In a rover's suspension, this part reaches from a swing arm into the wheel and carries the plate that holds motor and wheel bearings. The arm is 20 mm high; its outer face is the datum, and the plate's inner face lies 65.2 mm outward, parallel to it. The part's axis is 34 mm from the wheel's axis, along the arm. The 32 mm motor lies on the wheel's axis, and the rim turns around both with a bore radius of at least 54.6 mm. The ground, up to 98 mm below the part's axis, pushes up with 62 N at 74 mm from the datum, and sideways with 50 N. The motor adds up to 4.5 N·m of twist. It is used indoors, and 400 are made a year.

Strength hardly matters here. The bending moment at the arm is 62 × 74 + 50 × 98 = 9,500 N·mm, and a 25 × 20 mm section sees 9,500 / 1,667 = 6 MPa. The joints at the ends set the size.

Each end has two M5 threads, 14 mm deep and 14 mm apart, and two 3 mm dowels 12 mm apart across them. The dowels take the twist of 4.5 + 0.062 × 34 = 6.6 N·m: 550 N each, or 78 MPa in shear. They also place the motor without adjustment.

The 25 mm side lies along the arm. It clears the motor by 34 − 16 − 12.5 = 5.5 mm and the rim by 7 mm. The 20 mm side matches the arm's height.

Flat 6061-T6 bar already has this section, so the sides stay as supplied. It is sawn, then faced, tapped and reamed at each end to 65.2 mm, and anodised.

CAD program (build123d, mm):

```python
"""Mount beam."""

from math import radians, tan
from build123d import *

PITCH = {3: 0.5, 4: 0.7, 5: 0.8, 6: 1, 8: 1.25}
DRILL_POINT = 118
BODY_X = 134
X_T = 6
X_IN = BODY_X - X_T
BUSH_FLANGE = 1
THRUST_T = 1.2
DOWEL_PRESS = 0.02
ARM_OUT = X_IN - THRUST_T - BUSH_FLANGE
FACE_X = 191  # the plate's inner face, from the rover's middle
BEAM_W = 25
BEAM_H = 20
BEAM_L = FACE_X - ARM_OUT
BEAM_BOLT = 7
BEAM_DOWEL = 6
BEAM_THREAD = 14
DOWEL_D = 3
DOWEL_DEEP = 7
UP, DOWN = (0, 0, 1), (0, 0, -1)
ON = (Align.CENTER, Align.CENTER, Align.MIN)
BEAM_BOLTS, BEAM_DOWELS = [(-BEAM_BOLT, 0), (BEAM_BOLT, 0)], [(0, -BEAM_DOWEL), (0, BEAM_DOWEL)]


def at(point, z_dir=UP, x_dir=None):
    return Location(Plane(origin=point, z_dir=z_dir, x_dir=x_dir))


def turned(profile, rounded=(), radius=1):
    """A solid of revolution about z through (radius, z) corners, of which some may be rounded."""
    with BuildPart() as solid:
        with BuildSketch(Plane.XZ) as outline:
            Polygon(*profile, align=None)
            if rounded:
                fillet([outline.vertices().sort_by_distance((*corner, 0))[0] for corner in rounded], radius)
        revolve(axis=Axis.Z)
    return solid.part


def blind(d, depth, drill, drilled):
    """The room of a tapped or reamed blind hole, down from z = 0, with the drill's point."""
    point = drill / 2 / tan(radians(DRILL_POINT / 2))
    return turned([(0, 0), (d / 2, 0), (d / 2, -depth), (drill / 2, -depth), (drill / 2, -drilled), (0, -drilled - point)])


def tapped(d, depth):
    return blind(d, depth, d - PITCH[d], depth + 3 * PITCH[d])


with BuildPart() as beam:
    Box(BEAM_W, BEAM_H, BEAM_L, align=ON)
    for end in (at((0, 0, 0), DOWN, (1, 0, 0)), at((0, 0, BEAM_L), UP, (1, 0, 0))):
        with Locations(end):
            with Locations(*BEAM_BOLTS):
                add(tapped(5, BEAM_THREAD), mode=Mode.SUBTRACT)
            with Locations(*BEAM_DOWELS):
                add(blind(DOWEL_D - DOWEL_PRESS, DOWEL_DEEP, DOWEL_D - 0.1, DOWEL_DEEP + 1.5), mode=Mode.SUBTRACT)

result = beam.part
```
